A servo joint bolts to its arm by the cover that closes its electronics. That cover takes the full 56 N m of torque and 40 N m of tilt, and passes most of the joint's 60 W of heat to the arm.

Requirements, with heights from the rear plate's face, positive toward the arm:

- Rear plate: 65.95 mm spigot, 2.5 mm long; 3 mm dowels at 90° and 274° on a 73 mm circle, standing 4.5 mm.
- Housing threads for M2.5 begin 8 mm in front of the face, 7.5 mm deep, on a 74 mm circle at 22.5° and every 45° on.
- Board parts reach 2.6 mm. Hot transistors end at 1.8 mm, under a soft pad of 29 × 5 × 3 mm centred 16.5 mm off the axis at 90°; it should be squeezed by 10 to 20 %.
- Arm: flat face, 45 mm H7 bore 2 mm deep, eight M3 screws on a 73 mm circle, 11° either side of each diagonal.
- 1,500 a year.

The arm's face must sit flat for both strength and heat, so nothing may stand proud of the cover's back except the pilot. It is turned from 6061, which conducts well and takes threads.

The rim is 6 mm thick, enough for M3 screws to enter 5 to 5.5 mm. Eight recesses, 2.4 mm deep and open to the edge, sink pan heads 2.1 mm high by 0.3 mm. M2.5x18 screws of class 10.9 then enter the housing 6.4 mm. Set to 1 N m, they clamp 2.2 kN each and hold 64 N m by friction at 0.10, and the dowels back them up.

Inside, a 66 mm bore 4 mm deep clears the board's parts by 1.4 mm and fits the spigot. A pocket of 0.3 mm keeps the pad in place and leaves it 2.5 mm, a squeeze of 17 %.

The pilot is a ring 1.5 mm high, turned to 44.988 mm, the middle of h7.

The model, in CadQuery:

```python
"""Rear cover.

z = 0 is the rear plate's face and the arm lies toward -z, so the brief's heights are negative here.
Angles run anticlockwise as seen from the rear plate.
"""

import math

import cadquery as cq

BODY_D = 80
LINK_PILOT_PLAY = 0.012  # off the pilot's diameter: the middle of h7
EDGE = 0.2  # broken edges
LEAD_IN = 0.4
CLEARANCE = {2.5: 2.9, 3: 3.4}
QUARTERS = (0, 90, 180, 270)
BOSS_ANGLE = 22.5  # the first cover screw
TIE_PCD, TIE_M = 73, 2.5
REAR_DOWEL_ANGLES = (90, 274)
DOWEL_SLIP_D = 3.02
COVER_T, COVER_EDGE = 6, 0.5
RECESS_W, RECESS_DEPTH, COVER_PCD = 5.6, 2.4, 74  # the heads lie 0.3 under the mounting face
COVER_BORE, COVER_DEPTH = 66, 4
MOUNT_PILOT_D, MOUNT_PILOT_BORE, MOUNT_PILOT_L = 45, 41, 1.5  # h7 pilot for the arm
MOUNT_M, MOUNT_ANGLES = 3, [q + 45 + a for q in QUARTERS for a in (-11, 11)]  # its bolt circle, for screws that enter 5 to 5.5
BRIDGE_Y = 16.5
PAD_L = 29
PAD_W = 5
PAD_R = 2
PAD_SEAT, PAD_PLAY = 0.3, 0.2  # its pocket in the cover


def on_circle(pcd, angles):
    """Points on a bolt circle."""
    return [(pcd / 2 * math.cos(math.radians(a)), pcd / 2 * math.sin(math.radians(a))) for a in angles]


pilot = (
    cq.Workplane("XY", origin=(0, 0, -COVER_T))
    .circle((MOUNT_PILOT_D - LINK_PILOT_PLAY) / 2)
    .circle(MOUNT_PILOT_BORE / 2)
    .extrude(-MOUNT_PILOT_L)
    .faces("<Z").edges(cq.selectors.RadiusNthSelector(-1)).chamfer(LEAD_IN)
    .faces("<Z").edges(cq.selectors.RadiusNthSelector(0)).chamfer(EDGE)
)

recesses = (
    cq.Workplane("XY", origin=(0, 0, -COVER_T))
    .polarArray((COVER_PCD + RECESS_W) / 2, BOSS_ANGLE, 360, 8)
    .slot2D(2 * RECESS_W, RECESS_W)
    .extrude(RECESS_DEPTH)
)

pad_pocket = (
    cq.Workplane("XY", origin=(0, BRIDGE_Y, -COVER_DEPTH))
    .rect(PAD_L + PAD_PLAY, PAD_W + PAD_PLAY)
    .extrude(-PAD_SEAT)
    .edges("|Z").fillet(PAD_R)
)

cover = (
    cq.Workplane("XY")
    .circle(BODY_D / 2)
    .extrude(-COVER_T)
    .faces("<Z").edges().chamfer(COVER_EDGE)
    .faces(">Z").edges().chamfer(EDGE)
    .pushPoints([(0, 0)]).hole(COVER_BORE, COVER_DEPTH)
    .faces(">Z").edges(cq.selectors.RadiusNthSelector(0)).chamfer(LEAD_IN)
    .union(pilot)
    .cut(recesses)
    .polarArray(COVER_PCD / 2, BOSS_ANGLE, 360, 8).hole(CLEARANCE[TIE_M])
    .pushPoints(on_circle(TIE_PCD, MOUNT_ANGLES)).hole(MOUNT_M)
    .pushPoints(on_circle(TIE_PCD, REAR_DOWEL_ANGLES)).hole(DOWEL_SLIP_D)
    .cut(pad_pocket)
)

result = cover
```
